A hydraulic cylinder helps to hold up a robot's arm by pulling, and this is its piston. It slides in a honed 63 mm bore. Oil at up to 300 bar stands on the rod's side, and the other side is vented to air, so nothing may leak past. The 35 mm rod ends in a shoulder and an M24 thread 26 mm long, of which the 5 mm next to the shoulder are a relief groove. At the end of the stroke the cylinder's foot comes within 34 mm of the piston's rod-side face, and a recess in the foot, 42 mm across, gives another 15 mm in the middle. Side loads come from the cylinder's swing. One goes into each robot, 1,500 a year.

The oil acts on the ring between bore and rod, 2,155 mm², so the pull reaches 64.7 kN at 300 bar. All of it passes through the M24 thread. Oil can also creep under the rod's shoulder into the blind thread, where it pushes rod and piston apart, so the thread must hold the pressure on the whole bore, 3,117 mm² or 93.5 kN. With 21 mm engaged and half of the pitch cylinder sheared, that is 129 MPa, which C45 bears, as it yields in shear at about 175. The piston is turned from bar in one piece.

The thread is blind, because a through thread would lead oil to the vented side. It needs more length than the piston's head has, so a 40 mm boss extends 16 mm behind the head and dips into the recess in the foot.

The head is 30 mm long and 62.6 in diameter, and does not touch the bore. A groove 8 mm wide and 53 in diameter, near the oil, holds a U-ring seal. Behind it a groove 9.7 mm wide holds a guide tape, which takes the side load and keeps steel off steel.

CAD program (CadQuery, mm):

```python
"""Piston."""

import math
import cadquery as cq

PITCH = {24: 3}
BORE_D = 63
PISTON_LENGTH = 30


def turned(section):
    """Revolves a section of (radius, height) points about the Z axis."""
    return cq.Workplane("XZ").polyline(section).close().revolve(360, (0, 0), (0, 1))


EDGE = 0.5

SEAL_GROOVE, GUIDE_GROOVE = (53, -13, -5), (60, -26.7, -17)  # the seal's to ISO 5597
START = -46
SPIGOT_R = 40 / 2
PISTON_R = (BORE_D - 0.4) / 2

piston = turned([
    (0, START),
    (SPIGOT_R - EDGE, START),
    (SPIGOT_R, START + EDGE),
    (SPIGOT_R, -PISTON_LENGTH),
    (PISTON_R - EDGE, -PISTON_LENGTH),
    (PISTON_R, -PISTON_LENGTH + EDGE),
    (PISTON_R, -EDGE),
    (PISTON_R - EDGE, 0),
    (0, 0),
])

for d, z0, z1 in (SEAL_GROOVE, GUIDE_GROOVE):
    groove = cq.Workplane("XY", origin=(0, 0, z0)).circle(PISTON_R + 1).circle(d / 2).extrude(z1 - z0)
    piston = piston.cut(groove)

# blind, so that no oil passes along the thread
thread_d, thread_depth = 24, 30
# Diameter and depth of the drill that goes before a tap
drill_d, drill_depth = thread_d - PITCH[thread_d], thread_depth + 2 * PITCH[thread_d]
tapped_hole = turned([
    (0, 0),
    (thread_d / 2, 0),
    (thread_d / 2, -thread_depth),
    (drill_d / 2, -thread_depth),
    (drill_d / 2, -drill_depth),
    (0, -drill_depth - drill_d / 2 * math.tan(math.radians(20))),
])

result = piston.cut(tapped_hole)
```
